- Needed: 400 a year.
- Job: a leg that carries a wheel on the end of a gearmotor's shaft and turns with it.
- Datum: the robot's middle, measured outwards along the shaft.
- Shaft: plastic, 5.4 mm across with two flats 3.7 mm apart; its tip is at 18.5 mm and the flats start at 11 mm. Diameters vary slightly.
- A fixed plate's outer face is at 12.6 mm.
- Wheel: 3 mm thick, inner face at 48.5 mm. Its hole, on the shaft's axis, is 4.4 by 3.2 mm, pinched to 2.7 mm; the short way lies along the line across the shaft's flats.
- Room: within 11 mm of the axis, and no further out than 60 mm.
- Loads: 40 N mm if the wheel jams; 1.5 N sideways at the wheel, 22 N if the robot's top is pressed in mid-stride.
- Pushed on by hand, it must stay on, also after storage at 50 °C.

A blind socket with flats at one end and a peg at the other suit printing, and 400 a year don't pay for a mould. PLA would creep at 50 °C, so it is PETG. It prints solid, on its narrow side, so the layers run along the leg and the driving flats stand upright. The waist and the peg lie 1.1 and 2.1 mm above the bed, so they print on supports, and the peg's underside is trimmed clean to enter the wheel. 

The socket is 5.5 mm deep, all the shaft that is free once the mouth stands 0.4 mm off the plate. Its flats have 0.2 mm of play and only drive. Eight ribs, 0.2 mm tight on the diameter, crush to fit each shaft. They stand in two rings 3.3 mm apart, which resist rocking: 1.5 N × 36/3.3 is 16 N at the outer ring.

Between two thicker blocks the waist is 5.6 by 6.2 mm, and bends at about 1 MPa. The peg, 3 by 4.2 mm and 6 mm long, passes through the wheel. The ribs' grip and the 22 N need a trial.

The model, in FreeCAD:

```python
"""Extension. X runs outwards along the shaft from the socket's mouth, which is 13 mm from the robot's middle."""

import math
import FreeCAD as App
import Part
from FreeCAD import Vector

PLAY = 0.2  # of the socket on the shaft: on each side of its rounds, and in all across its flats
LEAD_IN = 0.4  # on the peg's end, the socket's mouth and the ribs
SHAFT_D = 5.4
SHAFT_FLATS = 3.7
SHAFT_LENGTH = 37
SOCKET_AT = 13
SOCKET_DEPTH = SHAFT_LENGTH / 2 - SOCKET_AT  # all of the shaft beyond the socket's mouth
SOCKET_D, SOCKET_FLATS = SHAFT_D + 2 * PLAY, SHAFT_FLATS + PLAY
RIB_GRIP = 0.2  # on the shaft's diameter; the ribs crush, and so take up the scatter of print and shaft
RIB_SIDE, RIB_R, RIB_ANGLE = 1.2, 0.1, 35  # V ribs, one either side of each crown
RIB_AT, RIB_LENGTH, RIB_PITCH = 0.6, 1.1, 3.3  # two rings of them along the socket: two beads long, so that they print, and yield before the walls do
BLOCK_LENGTH, BLOCK_HIGH, BLOCK_THICK, BLOCK_EDGE, BLOCK_END = 10.5, 8.4, 6.6, 0.8, 0.4
WAIST_LENGTH, WAIST_HIGH, WAIST_THICK, WAIST_EDGE, RAMP = 14.5, 6.2, 5.6, 0.4, 1.2
PEG_LENGTH, PEG_HIGH, PEG_THICK = 6, 4.2, 3
SHOULDER = 2 * BLOCK_LENGTH + WAIST_LENGTH


def polar(radius, degrees):
    return radius * math.cos(math.radians(degrees)), radius * math.sin(math.radians(degrees))


def two_flats(diameter, across, x=0):
    """A circle with two flats that face along y."""
    r, y = diameter / 2, across / 2
    z = math.sqrt(r**2 - y**2)
    return Part.Wire([
        Part.Arc(Vector(x, y, z), Vector(x, 0, r), Vector(x, -y, z)).toShape(),
        Part.makeLine(Vector(x, -y, z), Vector(x, -y, -z)),
        Part.Arc(Vector(x, -y, -z), Vector(x, 0, -r), Vector(x, y, -z)).toShape(),
        Part.makeLine(Vector(x, y, -z), Vector(x, y, z)),
    ])


def chamfered_rectangle(x, thick, high, edge):
    y, z = thick / 2, high / 2
    points = [
        (y, z - edge), (y - edge, z), (edge - y, z), (-y, z - edge),
        (-y, edge - z), (edge - y, -z), (y - edge, -z), (y, edge - z),
    ]
    return Part.makePolygon([Vector(x, *p) for p in points + points[:1]])


def crush_ribs():
    """A ring of four short ribs that grip and centre the round sides of the shaft."""
    y, z = polar((SHAFT_D - RIB_GRIP) / 2 + RIB_R, 90 - RIB_ANGLE)
    back = RIB_SIDE / 2 - RIB_R
    # Each has a level flank, so that it prints out from the wall, and a lead-in
    lead_in = Part.makeCone(SOCKET_D / 2, SOCKET_D / 2 - LEAD_IN, LEAD_IN, Vector(0, 0, 0), Vector(1, 0, 0))
    ribs = []
    for side_y in (-1, 1):
        for side_z in (-1, 1):
            corner = Vector(0, side_y * (y + back) - RIB_SIDE / 2, side_z * (z + back) - RIB_SIDE / 2)
            rib = Part.makeBox(RIB_LENGTH, RIB_SIDE, RIB_SIDE, corner)
            rib = rib.makeFillet(RIB_R, [e for e in rib.Edges if e.BoundBox.XLength > RIB_LENGTH / 2])
            ribs.append(rib.cut(lead_in))
    return ribs


socket, ribs = two_flats(SOCKET_D, SOCKET_FLATS), crush_ribs()
mouth, throat = [two_flats(SHAFT_D + 2 * gap, SHAFT_FLATS + 2 * gap, LEAD_IN - gap) for gap in (LEAD_IN, 0)]
end = (BLOCK_THICK - 2 * BLOCK_END, BLOCK_HIGH - 2 * BLOCK_END, BLOCK_EDGE)
block, waist = (BLOCK_THICK, BLOCK_HIGH, BLOCK_EDGE), (WAIST_THICK, WAIST_HIGH, WAIST_EDGE)
half = [(0, end), (BLOCK_END, block), (BLOCK_LENGTH - RAMP, block), (BLOCK_LENGTH, waist)]
sections = half + [(SHOULDER - x, size) for x, size in reversed(half)]
extension = Part.makeLoft([chamfered_rectangle(x, *size) for x, size in sections], True, True)

peg = Part.makeBox(PEG_LENGTH, PEG_THICK, PEG_HIGH, Vector(SHOULDER, -PEG_THICK / 2, -PEG_HIGH / 2))
peg = peg.makeChamfer(LEAD_IN, [e for e in peg.Edges if e.CenterOfMass.x > SHOULDER + PEG_LENGTH - LEAD_IN])
extension = extension.fuse(peg).removeSplitter()

# Socket for the TT gearmotor's shaft, 5.4 with flats of 3.7: its flats drive, and the shaft's tip stops on its floor
extension = extension.cut(Part.Face(socket).extrude(Vector(SOCKET_DEPTH, 0, 0)))
extension = extension.cut(Part.makeLoft([mouth, throat], True, False))
extension = extension.multiFuse(
    [rib.translated(Vector(x, 0, 0)) for x in (RIB_AT, RIB_AT + RIB_PITCH) for rib in ribs]
)

result = extension.removeSplitter()
Part.show(result)
```
